A wall is needed between the mechanism and the live contacts of a three-pole switch. Sizes in mm from the shaft axis; depths from the door's outer face.

- Sits in a recess 42 x 40.4 and lands on the rear housing at depth 23; the front housing's floor is at 4.
- Supports the index wheel's pivot, 5 in diameter, at depth 21.4 to 22.9.
- Guides two plungers, 6.1 square, above and below the axis at depth 18.25. Their springs push outward with 34 N and end 19 from the axis.
- Lets the contact carrier through, 4.5 of travel: arms 4.5 x 10, from 16.1 to 20.6 on each side, with jaws whose pins, 5 in diameter, reach in to 12.6, and a bar 6.4 thick behind.
- The cam, 15.8 in radius, turns in front of depth 15, and left and right of the axis down to 21.3.
- Backs the detent's two sliders, 8.3 square, above and below the axis outside the cam. Their rear faces are at depth 12.45.
- Holds six copper strips at depth 41, 11.1 above and below the axis, against a screwdriver's push from behind.
- Poles at 15 pitch, chambers 12 wide; arcs must stay in their own pole.
- Yearly need: 200,000.

The piece is an insulator near arcs with many small walls, so it is moulded in PA6-GF30 V0. Everything points along the shaft, and a simple two-plate mould parted at the plate's front face is enough.

The plate is 1.5 mm thick and 41.8 x 40.2 mm, an easy fit in the recess. A 5.2 mm hole carries the index wheel. In front, two guides 6.3 mm wide hold the plungers, and their end walls take the springs at 19 mm.

Four props with a T section stand on the front housing's floor at depth 4. They carry the screwdriver's push forward, which the thin plate alone would take in bending. Only the outer poles have props right in line with their strips; from the middle pole's two strips the push still bends the plate, as the props begin 6.75 mm beyond the barrier on each side. It bends mostly in the 15 - 11.7 = 3.3 mm between neighbouring barriers, where the plate is bare; from there on the outer barriers stiffen it.

Behind, six barriers run 18 mm back to the strips and press them onto their seats. They also keep wires out of the contact chambers. Shrouds 1.2 mm thick and 6 mm high surround the carrier's bar with 0.25 mm of clearance, and close the openings through which an arc could reach the next pole or the cam.

CAD program (build123d, mm):

```python
"""Partition."""

from build123d import *

DRAFT = 0.5
CASE_FLOOR = 4
SEAM = 12.6
WHEEL_FACE = 15.2
PIVOT_R = 2.5
SLIDER_PLAY = 0.1
PLUNGER_W = 6.1
INDEX_FROM, INDEX_TO, INDEX_WALL = 8, 19, 1.1
TRACK_R = 15.8
PITCH = 15
BODY_H = 43.4
DECK = 23
CHAMBER_W = 12
CHAMBER_Y = 20.2
BARRIER_Y, BARRIER_T = 11.1, 1.4  # wall between contacts and terminals
PARTITION_T, PARTITION_W, PROP_L, SHROUD_T, SHROUD_H = 1.5, 2 * PITCH + CHAMBER_W - 0.2, 8, 1.2, 6
PARTITION_FACE = DECK - PARTITION_T
STRIP_FACE = 41
CARRIER_T = 6.4
FRAME_W = 11.2
ARM_IN = 16.1
ARM_OUT = PITCH + FRAME_W / 2
ARM_W = 10
PIN_IN = 12.6


def level(z):
    return Plane.XY.offset(z)


def facing_down(z):
    return Plane((0, 0, z), x_dir=(1, 0, 0), z_dir=(0, 0, -1))


LOW = (Align.CENTER, Align.MIN)


def round_carrier(margin):
    """The outline of the carrier's bar and arms, larger by a margin."""
    with BuildSketch() as outline:
        Rectangle(2 * ARM_OUT, CARRIER_T + 2 * margin)
        with GridLocations(ARM_IN + ARM_OUT + 1, 0, 2, 1):
            Rectangle(ARM_OUT - ARM_IN + 1 + 2 * margin, ARM_W + 2 * margin)
    return outline.sketch


with BuildPart() as partition:
    with BuildSketch(level(PARTITION_FACE)):
        RectangleRounded(PARTITION_W, 2 * CHAMBER_Y - 0.2, 1)
        add(round_carrier(0.25), mode=Mode.SUBTRACT)  # ways for the jaws
        Rectangle(2 * PIN_IN - 0.6, ARM_W)
        Circle(PIVOT_R + 0.1, mode=Mode.SUBTRACT)
    extrude(amount=PARTITION_T)
    for start, front in ((INDEX_FROM, WHEEL_FACE), (TRACK_R, SEAM + 0.1)):  # guides of the plungers; outside the cam they also back the sliders
        with BuildSketch(level(PARTITION_FACE)):
            with Locations((0, start)):
                Rectangle(PLUNGER_W + 2 * (SLIDER_PLAY + INDEX_WALL), INDEX_TO + INDEX_WALL - start, align=LOW)
                Rectangle(PLUNGER_W + 2 * SLIDER_PLAY, INDEX_TO - start, align=LOW, mode=Mode.SUBTRACT)
            mirror(about=Plane.XZ)
        extrude(amount=front - PARTITION_FACE, taper=DRAFT)
    with BuildSketch(facing_down(PARTITION_FACE)):  # props take the housing screws' clamp, and a screwdriver's push, to the front housing's floor
        with Locations((PARTITION_W / 2 - 0.3, BARRIER_Y)):
            Rectangle(PROP_L, BARRIER_T, align=(Align.MAX, Align.CENTER))
            Rectangle(BARRIER_T, PROP_L, align=(Align.MAX, Align.CENTER))
        mirror(about=Plane.YZ)
        mirror(about=Plane.XZ)
    extrude(amount=PARTITION_FACE - CASE_FLOOR, taper=DRAFT)
    with BuildSketch(level(DECK)):  # barriers stop the wires and hold the strips on their ledges
        with GridLocations(PITCH, 2 * BARRIER_Y, 3, 2):
            Rectangle(CHAMBER_W - 0.3, BARRIER_T)
    extrude(amount=STRIP_FACE - DECK, taper=DRAFT)
    with BuildSketch(level(DECK)):  # shrouds guide the carrier's bar, and shut each pole off from its neighbours and from the cam
        with GridLocations(PITCH, 0, 3, 1):
            Rectangle(CHAMBER_W - 0.3, BODY_H)
        add(round_carrier(0.25 + SHROUD_T), mode=Mode.INTERSECT)
        add(round_carrier(0.25), mode=Mode.SUBTRACT)
    extrude(amount=SHROUD_H, taper=DRAFT)

result = partition.part
```
